This cover closes the chassis side of a hub motor wheel. It turns with the wheel, runs on a bearing on the fixed axle and keeps water out to IP65.

Heights count outward from the drum's face, on which it seats.

- Drum: bore 114 mm. A steel ring lies inside, 4.6 mm below the face.
- Six M4 countersunk screws on a 123 mm circle.
- The rubber tyre beside the drum stands nearly 0.5 mm above the face and must be held down. Its recess is 136.4 mm across.
- Bearing: 35 mm outside, from 0 to 10. Its outer ring turns under the load: 300 N, 900 N in a knock. The cover also stops it from moving outward.
- Shaft seal: 30 mm outside, 7 mm wide, outward of the bearing, on a 17 mm shaft.
- Fixed wiring reaches height 5 between radii 24 and 48.
- Total height under 22 mm; up to 80 °C; 20,000 a year.

A dished die casting in A380 gives the depth for bearing and seal with 3 mm walls. It is 18.5 mm high over its boss.

The bearing's outer ring turns under the load and would creep in a loose seat. The seat is bored to 34.97 mm, 0.03 mm tight. At 80 °C the aluminium has grown by 11e-6 × 35 × 60 = 0.02 mm more than the ring, so about 0.01 mm is left. The bore narrows to 30 mm beyond it, which stops the bearing and takes the seal. A last lip of 21 mm bore shields the seal.

The 136 mm flange, 4.3 mm thick, presses the tyre down and takes the countersunk heads flush. The spigot centres the cover with 0.04 mm of play and ends 0.3 mm short of the steel ring. Its turned groove squeezes a 1.5 mm O-ring by a fifth.

Six ribs, 2.5 mm high, tie hub to rim and stay about 3.5 mm above the wiring.

The model, in CadQuery:

```python
"""Axle cover."""

import math
import cadquery as cq

SHELL_W = 38
SHELL_MOUTH = 114  # the back iron passes the O-ring's seat without touching it
SCREWS = 6
SCREW_PCD = 123
LEAD_IN = 0.5
FLANGE_D = 136
FLANGE_EDGE = 0.3
CONE_BASE_D = 108
CONE_TOP_D = 94
AXLE_FLANGE_T = 4.3
AXLE_COVER_H = 14
BOSS_BASE_D = 47
BOSS_TOP_D = 34
BOSS_H = 4.5
COVER_EDGE_R = 1
COVER_WALL = 3
SPIGOT_L = 4.3
SPIGOT_BORE = 104.2
SPIGOT_DRAFT = 4
SPIGOT_PLAY = 0.04  # H7/g6
HUB_D = 41
HUB_DRAFT = 2
HUB_PROUD = 0.3  # beyond its bearing
RIBS = 6
RIB_T = 2.4
RIB_H = 2.5
SCREW_HOLE_D = 4.5
SCREW_SINK_D = 9  # ISO 10642 M4
RING_GROOVE_W = 2
RING_GROOVE_DEPTH = 1.2
RING_GROOVE_Z = -2.2
BEARING_W = 10
BEARING_SEAT_D = 34.97  # P6: it takes 0.009 of the C3 play, and is still 0.01 tight with the covers at 80 C
OUTER_BEARING_Z = -19
SEAL_D = 30
SEAL_SEAT_L = 7.3
SEAL_LIP_BORE = 21
SEAT_H = SHELL_W / 2
BOSS_TOP = AXLE_COVER_H + BOSS_H
OUTER_SEAT = -OUTER_BEARING_Z - SEAT_H  # in the axle cover


def tan(degrees):
    return math.tan(math.radians(degrees))


def turned(outline, rounds=()):
    """A solid of revolution about z from (radius, z) corners; rounds lists (corner, radius)."""
    section = cq.Sketch().polygon([*outline, outline[0]])
    for corner, radius in rounds:
        section = section.reset().vertices(cq.selectors.NearestToPointSelector((*corner, 0))).fillet(radius)
    return cq.Workplane("XZ").placeSketch(section.reset()).revolve(360, (0, 0, 0), (0, 1, 0))


def cover_dish(flange_t, height, spigot_d, hub_z, boss_h=0):
    """A cover before it is bored: flange, spigot, cone, face, solid hub and ribs. It seats on z = 0."""
    slope = (CONE_BASE_D - CONE_TOP_D) / 2 / (height - flange_t)
    inside = height - COVER_WALL
    cone_in = CONE_BASE_D / 2 - COVER_WALL * math.hypot(1, slope) + slope * flange_t  # the inner cone's radius at z = 0
    knee = (cone_in - SPIGOT_BORE / 2 + SPIGOT_L * tan(SPIGOT_DRAFT)) / (slope - tan(SPIGOT_DRAFT))
    spigot = (spigot_d - SPIGOT_PLAY) / 2
    hub_root = (HUB_D / 2 + (inside - hub_z) * tan(HUB_DRAFT), inside)
    dish_root = (cone_in - slope * inside, inside)
    foot, brow = (CONE_BASE_D / 2, flange_t), (CONE_TOP_D / 2, height)
    boss = [(BOSS_BASE_D / 2, height), (BOSS_TOP_D / 2, height + boss_h)] if boss_h else []
    outline = [(0, hub_z), (HUB_D / 2, hub_z), hub_root, dish_root, (cone_in - slope * knee, knee), (SPIGOT_BORE / 2, -SPIGOT_L),
               (spigot - LEAD_IN, -SPIGOT_L), (spigot, LEAD_IN - SPIGOT_L), (spigot, 0), (FLANGE_D / 2, 0),
               (FLANGE_D / 2, flange_t - FLANGE_EDGE), (FLANGE_D / 2 - FLANGE_EDGE, flange_t), foot, brow, *boss, (0, height + boss_h)]
    ribs = (
        cq.Workplane("XY", origin=(0, 0, inside + 0.5))
        .workplane(invert=True)
        .polarArray((HUB_D + CONE_TOP_D) / 4, 180 / RIBS, 360, RIBS)
        .rect((CONE_TOP_D - HUB_D) / 2 + 2, RIB_T)
        .extrude(RIB_H + 0.5, taper=5)
    )
    return turned(outline, [(corner, COVER_EDGE_R) for corner in (hub_root, dish_root, foot, brow, *boss)]).union(ribs)


def axle_cover_dish():
    return cover_dish(AXLE_FLANGE_T, AXLE_COVER_H, SHELL_MOUTH, OUTER_SEAT - HUB_PROUD, BOSS_H)


def bearing_seat(start):
    z = start - HUB_PROUD
    return [(BEARING_SEAT_D / 2 + LEAD_IN, z), (BEARING_SEAT_D / 2, z + LEAD_IN), (BEARING_SEAT_D / 2, start + BEARING_W)]


SEAL_SEAT = OUTER_SEAT + BEARING_W + SEAL_SEAT_L
AXLE_COVER_BORE = [*bearing_seat(OUTER_SEAT), (SEAL_D / 2 + 0.3, OUTER_SEAT + BEARING_W), (SEAL_D / 2, OUTER_SEAT + BEARING_W + 0.8),
                   (SEAL_D / 2, SEAL_SEAT), (SEAL_LIP_BORE / 2, SEAL_SEAT), (SEAL_LIP_BORE / 2, BOSS_TOP)]
dish = axle_cover_dish()
bore = AXLE_COVER_BORE

# O-ring groove
groove = (
    cq.Workplane("XZ")
    .moveTo(SHELL_MOUTH / 2, RING_GROOVE_Z)
    .rect(2 * RING_GROOVE_DEPTH, RING_GROOVE_W)
    .revolve(360, (0, 0, 0), (0, 1, 0))
)

result = (
    dish
    .cut(turned([(0, bore[0][1]), *bore, (0, bore[-1][1])]))
    .cut(groove)
    .copyWorkplane(cq.Workplane("XY", origin=(0, 0, AXLE_FLANGE_T)))
    .polarArray(SCREW_PCD / 2, 0, 360, SCREWS)
    .cskHole(SCREW_HOLE_D, SCREW_SINK_D, 90)
)
```
